This is the rigid centre of a 42 mm wheel for a pupil-built robot car. Distances run outward along the axle from the gearbox's face, in mm.

- Shaft: 3 diameter, round up to 0.8, then flattened to 2.5 as far as 10.
- Tyre: rubber, 18 wide, middle at 3. Its two beads have a free bore of 25.2; their inner faces stand 5 to each side of the middle, with a hollow of 36.4 diameter between them.
- The motor's clamp surrounds the gearbox within a radius of 10 and reaches out to 1.9. Its front has a central opening of 7.6.
- Torque at stall: 0.1 N m.
- The wheel goes on by hand, with at most 60 N, and must not work loose.
- A later sensor should be able to count at least ten marks per turn from the motor's side.
- Quantity: 10,000 a year.

The clamp and the tyre overlap along the axle, so the hub has to be a cup that opens towards the motor. I mould it in ABS with 1.5 mm walls: a 26 mm rim, an outer disc and a central boss.

The boss enters the clamp's opening and stops on the shaft's shoulder at 0.8. Its D-shaped bore uses nearly the whole flat, about 8.6 mm. At stall the flat's edge sees 3 × 100/(1.12² × 8.6) = 28 MPa, which ABS bears; 3 mm of engagement would give 80 MPa and fail. The bore is a slip fit. Two small crush ribs near the outer end press the shaft onto its flat, for a push-on force estimated at 30 to 55 N.

Outside, a land 28 mm in diameter and 10 mm wide keeps the beads apart. The inner edge has twelve teeth to count. A slit in the disc shows where the flat is.

The part in CadQuery (millimetres):

```python
"""Hub.

z runs outward along the axle from the wheel's middle, which lies 3 outside the gearbox's face.
MOTOR_X and WHEEL_X are measured from the car's middle.
"""

import math
import cadquery as cq

DRAFT = 1
ROOT_R = 0.5
WHEEL_X = 40.5
HUB_D, HUB_W, HUB_WALL = 26, 15, 1.5
LAND_D, LAND_W = 28, 10  # keeps the tyre's beads apart
HUB_BOSS_D, HUB_PLAY, HUB_LEAD = 6.4, 0.1, 0.3  # the bore is a slip fit on the shaft's whole flat
RIB_L, RIB_CRUSH, RIB_ANGLES = 3, 0.1, (210, 330)  # two crush ribs press the shaft onto its flat; the wheel pushes on with 30 to 55 N
HUB_TEETH, HUB_TOOTH_H, HUB_GAP = 12, 2, 3
SLIT_W, SLIT_L = 1, 7.5
MOTOR_X = 37.5  # the gearbox's face
SHAFT_D = 3
SHAFT_FLAT = 2.5
SHAFT_SHOULDER = 0.8
HUB_BOSS_END = MOTOR_X + SHAFT_SHOULDER - WHEEL_X  # the hub stops where the flat ends


def slope(height, angle=DRAFT):
    return height * math.tan(math.radians(angle))


def d_section(play=0):
    """The N20 gearmotor's 3 mm D-shaft."""
    return (
        cq.Sketch()
        .circle((SHAFT_D + play) / 2)
        .push([(0, SHAFT_FLAT)])
        .rect(2 * SHAFT_D, SHAFT_D, mode="s")
        .reset()
    )


r, land, face = HUB_D / 2, LAND_D / 2, HUB_W / 2
floor, back, lean = face - HUB_WALL, -face - HUB_TOOTH_H / 2, slope(HUB_W / 2)

hub = (
    cq.Workplane("XZ")
    .polyline([
        (0, face), (0, HUB_BOSS_END), (HUB_BOSS_D / 2 - lean, HUB_BOSS_END), (HUB_BOSS_D / 2, floor),
        (r - HUB_WALL - lean, floor), (r - HUB_WALL + lean, back), (r - lean / 2, back), (r, -LAND_W / 2),
        (land - lean, -LAND_W / 2), (land, 0), (land - lean, LAND_W / 2), (r, LAND_W / 2), (r - lean / 2, face),
    ])
    .close()
    .revolve(360, (0, 0, 0), (0, 1, 0))
    .edges("%CIRCLE")
    .filter(lambda e: e.Center().z > floor - 0.1)
    .fillet(ROOT_R)
)

bore = cq.Workplane("XY", origin=(0, 0, HUB_BOSS_END)).placeSketch(d_section(HUB_PLAY)).extrude(HUB_W)
hub = (
    hub.cut(bore)
    .edges(cq.selectors.BoxSelector(
        (-SHAFT_D, -SHAFT_D, HUB_BOSS_END - 0.1), (SHAFT_D, SHAFT_D, HUB_BOSS_END + 0.1), boundingbox=True
    ))
    .chamfer(HUB_LEAD)
)

ribs = (
    cq.Workplane("XY", origin=(0, 0, face - RIB_L))
    .polarArray((SHAFT_D + HUB_PLAY) / 2, RIB_ANGLES[0], RIB_ANGLES[1] - RIB_ANGLES[0], 2)
    .polygon(4, 2 * RIB_CRUSH + HUB_PLAY)
    .extrude(RIB_L)
)
hub = hub.union(ribs)

# the slit marks the shaft's flat
slit = (
    cq.Workplane("XY", origin=(0, 0, floor))
    .center(0, SLIT_L / 2)
    .slot2D(SLIT_L, SLIT_W, 90)
    .extrude(HUB_WALL)
)
hub = hub.cut(slit)

# teeth for an optional wheel encoder
gaps = (
    cq.Workplane("XY", origin=(0, 0, back))
    .polarArray(r, 0, 360, HUB_TEETH)
    .rect(3 * HUB_WALL, HUB_GAP)
    .extrude(HUB_TOOTH_H, taper=3)
)
hub = hub.cut(gaps)

result = hub
```
